This plate closes the underside of a washing drone's tail frame and carries its power board. 150 are needed a year. Datum: aircraft centre, x across, y aft, in mm.

- It lies under 35 mm high frame tubes. A 2 mm load-bearing plate lies on top of them.
- M5 frame bolts at (±136, 187), (±136, 236), (±78, 187), (±98, 187), (±124.8, 267.4), (±104.6, 254.5) and (±84.3, 241.6).
- M6 leg bolts at (±136, 209). M4 canopy-post screws at (±58, 314).
- Four board standoffs with 4.2 mm shanks at (±51, 221) and (±51, 299).
- Two 7 mm battery leads rise at (±12, 229) through sealing grommets for 11 mm holes. Their M4 clamp is at (−42, 203).
- Each arm brings up to 64 N m of upward bending.
- Spray comes from below and must not reach the board. Foam glued round the tail seals it to the cover.

The plate has to be a structural skin and a splash floor at once. With its partner above, 37 mm away between mid-planes, it takes an arm's 64 N m as an in-plane force of 64 / 0.037 = 1.7 kN. Shared by that arm's three M5 bolts in 2 mm sheet, that is 1,700 / (3 × 5 × 2) = 57 MPa of bearing pressure, even without friction. So 2 mm of 6061-T6 is enough.

It is laser-cut, because it is flat and all its holes are round. The edges are then broken on the mill and the plate is anodised black.

There is no lightening window: the board lies directly above, and an opening would let spray in. The only large holes are the two 11 mm ones that the lead grommets fill. The outline follows the tubes and narrows toward the tail, with 5 mm corners. Bolt holes have normal clearance (5.5 mm for M5), so that the frame can be aligned in its jig before tightening.

The part in CadQuery (millimetres):

```python
"""Rear lower deck."""

import math
import cadquery as cq

SIDES = (1, -1)
CLEAR = {3: 3.4, 4: 4.5, 5: 5.5, 6: 6.6}
ROTOR_X, ROTOR_Y = 490, 500
REAR_SWEEP = 32.5
REAR_REACH = 358  # from the fold's split to the rotor axis
RAIL_X = 136
RAIL_BOLT_YS = (-72, 187, 236)
REAR_STUB_BOLTS = (46, 70, 94)  # from the outer end
BULKHEAD_YS = (-72, 187)
BULKHEAD_BOLT_XS = ((45, 104), (78, 98))
DECK_T = 2
REAR_DECK = [(153, 171), (153, 250), (121, 300), (96, 320)]
POST_X, POST_YS, POST_HOLE_X = 53, (-238, 314), 5
GEAR_Y = 51
LEG_Y = 158
NOSE_L = 29
BOARD_Y = 260
BOARD_BOLT = (51, 39)
MAIN_PAD = (12, -31)
MAIN_GROMMET_D = 11
LEAD_CLAMP = cq.Vector(-42, 203, 319)


def both_sides(half):
    """A closed outline from its +x half."""
    return [*half, *((-x, y) for x, y in reversed(half))]


def stub_bolt(side, at):
    sweep = math.radians(REAR_SWEEP)
    run = REAR_REACH + NOSE_L + at
    return side * (ROTOR_X - run * math.cos(sweep)), ROTOR_Y - run * math.sin(sweep)


def deck_bolts():
    """The M5 bolts that clamp rails, stubs and bulkhead between two decks."""
    return [*(stub_bolt(s, at) for s in SIDES for at in REAR_STUB_BOLTS),
            *((s * RAIL_X, y) for s in SIDES for y in RAIL_BOLT_YS if y > 0),
            *((s * x, BULKHEAD_YS[1]) for x in BULKHEAD_BOLT_XS[1] for s in SIDES)]


MAIN_HOLES = [(s * MAIN_PAD[0], BOARD_Y + MAIN_PAD[1]) for s in SIDES]
BOARD_BOLTS = [(s * BOARD_BOLT[0], t * BOARD_BOLT[1]) for s in SIDES for t in SIDES]

holes = [
    (deck_bolts(), CLEAR[5]),
    ([(s * RAIL_X, GEAR_Y + LEG_Y) for s in SIDES], CLEAR[6]),
    ([(s * (POST_X + POST_HOLE_X), POST_YS[1]) for s in SIDES], CLEAR[4]),
    (MAIN_HOLES, MAIN_GROMMET_D),
    ([(LEAD_CLAMP.x, LEAD_CLAMP.y)], CLEAR[4]),
    ([(x, BOARD_Y + y) for x, y in BOARD_BOLTS], 4.2),
]

plate = (
    cq.Workplane("XY")
    .polyline(both_sides(REAR_DECK))
    .close()
    .extrude(DECK_T)
    .edges("|Z")
    .fillet(5)
)
for spots, d in holes:
    plate = plate.faces(">Z").workplane(origin=(0, 0, 0)).pushPoints(spots).hole(d)

result = plate
```
